Each end of a folding wire handle must be held against the flat end wall of a freezer rack and still turn freely, even with some scatter from forming and fitting. The wire is 5 mm thick.

Use the wall's face as z = 0. The wire's axis runs along y at z = 3, with x pointing up. The wire's tip is at y = -10.5; toward the handle's leg it starts to bend at y = 5. The handle has a second, mirrored holder at its other end, and between them they must keep it from sliding out sideways.

A hard pull brings 75 N straight out from the wall. The wall is thin, but a shelf flange backs it from x = 2.7 to 14.7 and should take part of the load. With four on a rack, 8,000 are needed a year.

A U-shaped saddle that the wall closes is enough, so no separate bearing is needed. It is blanked from 1 mm stainless 304 strip and formed on a multi-slide.

The inside radius is 2.75 mm, which gives the wire 0.5 mm of play across. When pushed, the wire simply bears on the wall.

Two feet make the clip 30 mm long, each with one spot weld 10.5 mm from the axis. The upper weld falls on the shelf flange behind the wall. With the pull shared evenly, each foot carries 37.5 N over 7.25 mm. On a 12 x 1 mm section that is 136 MPa, below the 215 MPa yield.

The 12 mm width ends at y = 6, 1 mm past the start of the wire's bend. If the handle shifts sideways, the bend jams at one clip before the tip leaves the other. The feet's corners are rounded to 2 mm.

The model, in OpenSCAD:

```openscad
// Clip. A plain U saddle that the wall closes, with two feet on z = 0; the wire runs along y.

$fn = 96;

CORNER_R = 2;  // free corners of the feet
DIMPLE_D = 3;
DIMPLE_DEPTH = 0.1;
WIRE_D = 5;
PIVOT_OFFSET = 3;  // from the face of the end wall, on which the wire bears when it is pushed
CLIP_LENGTH = 30;
CLIP_WIDTH = 12;
CLIP_THICK = 1;
PIVOT_PLAY = 0.5;  // takes up the scatter of forming and welding
SADDLE_R = (WIRE_D + PIVOT_PLAY) / 2;
SADDLE_SIDE = PIVOT_OFFSET - 2 * CLIP_THICK;
CLIP_WELD_PITCH = 21;

HEEL_R = CLIP_THICK;  // inside the bend
eps = 0.01;

function arc(centre, r, from, to, steps = $fn / 4) =
    [for (i = [0:steps])
        let (a = from + (to - from) * i / steps)
        centre + r * [cos(a), sin(a)]];

// Sinks a weld dimple into the face at z = 0.
module dimple() {
    cylinder(d = DIMPLE_D, h = 2 * DIMPLE_DEPTH, center = true);
}

// Right half of the bent strip, from the crown to just past the end of the foot.
module half_profile() {
    crown = [0, PIVOT_OFFSET];
    heel = [SADDLE_R + CLIP_THICK + HEEL_R, PIVOT_OFFSET - SADDLE_SIDE];
    end = CLIP_LENGTH / 2 + eps;
    polygon(concat(
        arc(crown, SADDLE_R + CLIP_THICK, 90, 0),
        arc(heel, HEEL_R, 180, 270),
        [[end, CLIP_THICK], [end, 0]],
        arc(heel, HEEL_R + CLIP_THICK, 270, 180),
        arc(crown, SADDLE_R, 0, 90)
    ));
}

module strip() {
    rotate([90, 0, 0])
        linear_extrude(CLIP_WIDTH + 2 * eps, center = true) {
            half_profile();
            mirror([1, 0]) half_profile();
        }
}

// Outline seen from above, with the free corners rounded.
module outline() {
    offset(r = CORNER_R)
        square([CLIP_LENGTH - 2 * CORNER_R, CLIP_WIDTH - 2 * CORNER_R], center = true);
}

difference() {
    intersection() {
        strip();
        translate([0, 0, -1])
            linear_extrude(PIVOT_OFFSET + SADDLE_R + CLIP_THICK + 2)
                outline();
    }
    for (x = [-1, 1] * CLIP_WELD_PITCH / 2)
        translate([x, 0, CLIP_THICK]) dimple();
}
```
